This cover closes the upper left corner of a driverless truck's body, as you see it when you face the truck's front. It carries no load, but people will lean on it. We need 300 a year, and large moulds are too dear at that number.

Measure from the centreline, the floor and the fork heel. Below it a front cover ends at a seam 1,050 high. Outboard is a steel wall with its face at 460, its top at 1,236 and its front edge 273 ahead of the heel, with a corner radius of 100. The rear cover's face is 42 ahead. A console hood laps over the inner edge, out to 235 on top and narrowing down the front to about 213 at the seam.

A lifting post of 35 diameter comes up through the cover 308 out and 138 ahead. A stop button with a 22 mm thread sits 402 out and 132 ahead, and must lean outward by about 22°. A light diffuser shows at the front corner, 365 to 428 out and 1,082 to 1,262 high.

The cover is a large curved skin with no load, wanted 300 times a year. Vacuum-formed ABS fits that: the tool has one side only, and every opening is routed afterwards. The wall is 2.7 mm.

The front curves back as it rises and runs into a level top at 1,292, which then falls outward at 22°, so the stop button gets its lean from the surface. From 173 ahead of the heel the section runs straight to the rear.

The inner edge is at 204, so the hood laps it by 31 mm on top and by about 9 mm at the seam, and hides the cut. I trim the lower edge 0.4 above the seam line and keep 0.5 from the steel wall. The post's hole is 38, for 1.5 mm of play all round; the button's is 22.5. The diffuser's window is routed in one direction, 45° above the front, with its corners rounded to 3.5.

CAD program (build123d, mm):

```python
"""Shoulder left. The origin is on the centreline, at the fork heel and on the floor; ahead is -y, and this cover lies at -x. It is drawn at +x and mirrored."""

import math
from functools import cache
from build123d import *

REAR = -42
SIDE_FRONT, SIDE_TOP, SIDE_R = -273, 1236, 100
SEAM, SEAM_GAP = 1050, 0.8
SHOULDER_WALL = 2.7
SHOULDER_ROWS = [
    [(170, -477, 1000), (238, -463, 1000), (302, -444, 1000), (361, -411, 1000), (425, -367, 1000), (456, -319, 1000), (464, -261, 1000)],
    [(170, -474, 1066), (240, -459, 1066), (309, -438, 1065), (364, -405, 1063), (425, -363, 1061), (455, -317, 1060), (462, -261, 1060)],
    [(170, -458, 1136), (243, -444, 1133), (316, -425, 1130), (372, -389, 1126), (427, -355, 1120), (453, -311, 1118), (460, -261, 1116)],
    [(170, -415, 1200), (249, -403, 1197), (328, -388, 1192), (377, -357, 1184), (428, -336, 1175), (452, -297, 1171), (460, -258, 1162)],
    [(170, -347, 1252), (254, -340, 1248), (338, -331, 1243), (383, -312, 1233), (428, -299, 1221), (451, -272, 1214), (462, -243, 1195)],
    [(170, -263, 1281), (258, -260, 1280), (345, -257, 1278), (388, -246, 1265), (427, -240, 1250), (450, -227, 1240), (464, -214, 1218)],
    [(170, -173, 1292), (258, -173, 1292), (346, -173, 1292), (386, -173, 1276), (426, -173, 1260), (451, -173, 1250), (466, -173, 1226)]]
SHOULDER_INNER = 204
SHOULDER_TOP = SHOULDER_ROWS[-1][0][2]
CREASE_BLEND = 5
STRIP = [(365, -402, 1082), (424, -362, 1082), (425, -340, 1170), (428, -258, 1246), (388, -258, 1262), (375, -363, 1174)]
STRIP_VIEW = 45
EYE_AT, EYE_HOLE, STOP_AT = (308, -138), 38, (402, -132)


def sin(degrees):
    return math.sin(math.radians(degrees))


def cos(degrees):
    return math.cos(math.radians(degrees))


def outline(*corners):
    """A face through corners (x, y), or (x, y, radius) where it is rounded; always counter-clockwise."""
    if sum(a[0] * b[1] - a[1] * b[0] for a, b in zip(corners, corners[1:] + corners[:1])) < 0:
        corners = corners[::-1]
    face = Face(Wire.make_polygon([c[:2] for c in corners]))
    for x, y, radius in (c for c in corners if len(c) == 3):
        face = face.fillet_2d(radius, [face.vertices().sort_by_distance((x, y, 0))[0]])
    return face


def block(x0, x1, y0, y1, z0, z1):
    return Solid.make_box(x1 - x0, y1 - y0, z1 - z0, Plane((x0, y0, z0)))


def sunk_rows(rows, creases, depth):
    """The rows of a cover, moved inward square to its surface and mitred at the creases."""
    net = [[Vector(p) for p in row] for row in rows]
    moved = []
    for i, row in enumerate(net):
        moved.append([])
        for j, p in enumerate(row):
            along = net[min(i + 1, len(net) - 1)][j] - net[max(i - 1, 0)][j]
            if all(q.Y == p.Y for q in row):
                along = Vector(0, 1, 0)
            sides = [(b - a).cross(along).normalized() for a, b in zip(row[max(j - 1, 0):], row[max(j, 1):j + 2])]
            normal = (sides[0] + sides[-1]).normalized()
            step = normal * (depth / normal.dot(sides[0]) if j in creases else depth)
            if depth and all(q.Z == p.Z for q in row):  # a level row stays level
                step = Vector(step.X, step.Y, 0) * (step.length ** 2 / (step.X ** 2 + step.Y ** 2))
            moved[-1].append(p - step)
    return moved


def lofted(rows, creases, depth, feet):
    """The solid under a cover's rows, sunk by depth, with its creases rounded. Each section is closed through its two feet."""
    sections = []
    for outer, row, (first, last) in zip(rows, sunk_rows(rows, creases, depth), feet):
        ends = [0, *creases, len(row) - 1]
        runs = [Edge.make_spline(row[a:b + 1], parameters=list(range(b - a + 1))) if b > a + 1 else Edge.make_line(row[a], row[b]) for a, b in zip(ends, ends[1:])]
        blend = lambda j, way: min(CREASE_BLEND, *(0.46 * math.dist(outer[j], outer[j + k]) for k in (-1, 1))) - (row[j] - Vector(outer[j])).dot(way) if j in creases else 0
        runs = [run.trim(blend(a, run % 0) / run.length, 1 - blend(b, -(run % 1)) / run.length) for run, a, b in zip(runs, ends, ends[1:])]
        edges = [runs[0], *(edge for before, j, run in zip(runs, creases, runs[1:]) for edge in (Edge.make_bezier(before @ 1, row[j], run @ 0), run))]
        sections.append(Wire([*edges, Edge.make_line(row[-1], last), Edge.make_line(last, first), Edge.make_line(first, row[0])]))
    body = Solid.make_loft(sections)
    if len({y for x, y, z in rows[-1]}) == 1:           # the shoulder runs on straight to the rear
        body = body + Solid.extrude(Face(sections[-1]), (0, 170, 0))
    return body


@cache
def shoulder_body(depth):
    feet = [((165 + depth, y, 1000), (520 - depth, y, 1000)) for y in range(-233, -172, 10)]
    return lofted(SHOULDER_ROWS, (2, 5), depth, feet)


def surface_at(body, point, way):
    """Where a ray meets a cover's body first, and the outward normal there."""
    spot, normal = body.find_intersection_points(Axis(point, way))[0]
    return spot, normal if normal.dot(Vector(way)) < 0 else -normal


def side_profile(low, grow=0.0):
    """The side wall seen from the side, (y, z)."""
    return outline((SIDE_FRONT - grow, low), (REAR + 40 * bool(grow), low), (REAR + 40 * bool(grow), SIDE_TOP + grow), (SIDE_FRONT - grow, SIDE_TOP + grow, SIDE_R + grow))


def tilted(at, tilt):
    return Plane(at, x_dir=(1, 0, 0), z_dir=(0, -sin(tilt), cos(tilt)))


STRIP_PLANE = tilted((0, -330, 1180), STRIP_VIEW)


def strip_window(grow=0.0):
    """The light strip's window, seen along the router's spindle."""
    spots = [(p.X, p.Y) for p in (STRIP_PLANE.to_local_coords(Vector(p)) for p in STRIP)]
    with BuildSketch() as window:
        with BuildLine():
            Line(spots[0], spots[1])
            ThreePointArc(*spots[1:4])
            Line(spots[3], spots[4])
            ThreePointArc(spots[4], spots[5], spots[0])
        make_face()
        fillet(window.vertices(), 3.5)
        if grow:
            offset(amount=grow)
    return STRIP_PLANE * window.sketch


@cache
def stop_seat():
    """The seat of the stop button on the right shoulder."""
    spot, normal = surface_at(shoulder_body(0), (*STOP_AT, 1400), (0, 0, -1))
    return Plane(spot, x_dir=(0, 1, 0), z_dir=normal)


@cache
def make_shoulder_right():
    with BuildPart() as shoulder:
        add(shoulder_body(0))
        add(block(SHOULDER_INNER, 500, -520, REAR, SEAM + SEAM_GAP / 2, 1400), mode=Mode.INTERSECT)
        extrude(Plane.YZ * side_profile(1000, 0.5), 600, mode=Mode.SUBTRACT)
        add(shoulder_body(SHOULDER_WALL), mode=Mode.SUBTRACT)
        extrude(strip_window(), 70, both=True, mode=Mode.SUBTRACT)
        with Locations((*EYE_AT, SHOULDER_TOP)):
            Cylinder(EYE_HOLE / 2, 12, mode=Mode.SUBTRACT)
        with Locations(stop_seat()):
            Cylinder(22.5 / 2, 12, mode=Mode.SUBTRACT)
    return shoulder.part


@cache
def make_shoulder_left():
    return mirror(make_shoulder_right(), Plane.YZ)


result = make_shoulder_left()
```
